A lifting door 1.7 m long hangs from two hinge ribs, but its weight sits in the frames at its two ends. Design the member that links ends and ribs.

Measured along the door from its front face, the end frames' inner faces are at 2 and 1,697 mm. The ribs, 8 mm thick, are centred at 300 and 1,400 mm, and the member may pass through them. The door's roof sheet is 65 mm from the member's axis.

The door weighs about 67 kg. When it stands open, each end brings 330 N and a torque of 250 N·m. Normally a gas spring acts on each rib. If the springs lose their gas, the rib at 300 mm must hold the whole door without lasting damage.

Cleaning water reaches everything here. Fifty a year.

The load is mostly torsion, for which a closed round section is best. An open profile of the same weight would twist far more. I take a stainless tube of 50 × 2 mm, sawn to 1,695 mm so that it just fits between the end frames. It is welded there all round, which also seals it, and passes through both ribs in one length. It is welded all round to both faces of each rib as well: in a plain bore it would turn and the door would drop, and water would stand in the gap.

Shear from 250 N·m is 250,000 / (2 × 1,810 × 2) = 35 MPa. Bending over the 298 mm from the front end to its rib is 330 × 298 / 3,480 = 28 MPa. Both are low for 304.

If the gas is lost, the torque from the far end runs through 1,397 mm of tube to the front rib. The stress stays the same, but the tube twists by about 1.5°, so the door hangs visibly askew. It springs back afterwards. The tube needs no holes and no machining, only two square cuts.

The part in FreeCAD (millimetres):

```python
"""Door tube. z runs along it from its middle, which lies 849.5 mm from the door's front face."""

import FreeCAD as App
import Part
from FreeCAD import Vector

SKIN = 2
SHEET = 3
DOOR_LENGTH = 1700
DOOR_INSIDE = DOOR_LENGTH - SKIN - SHEET
DOOR_TUBE_D = 50

base = Vector(0, 0, -DOOR_INSIDE / 2)
outside = Part.makeCylinder(DOOR_TUBE_D / 2, DOOR_INSIDE, base)
inside = Part.makeCylinder(DOOR_TUBE_D / 2 - SKIN, DOOR_INSIDE, base)
tube = outside.cut(inside)

result = tube
Part.show(result)
```
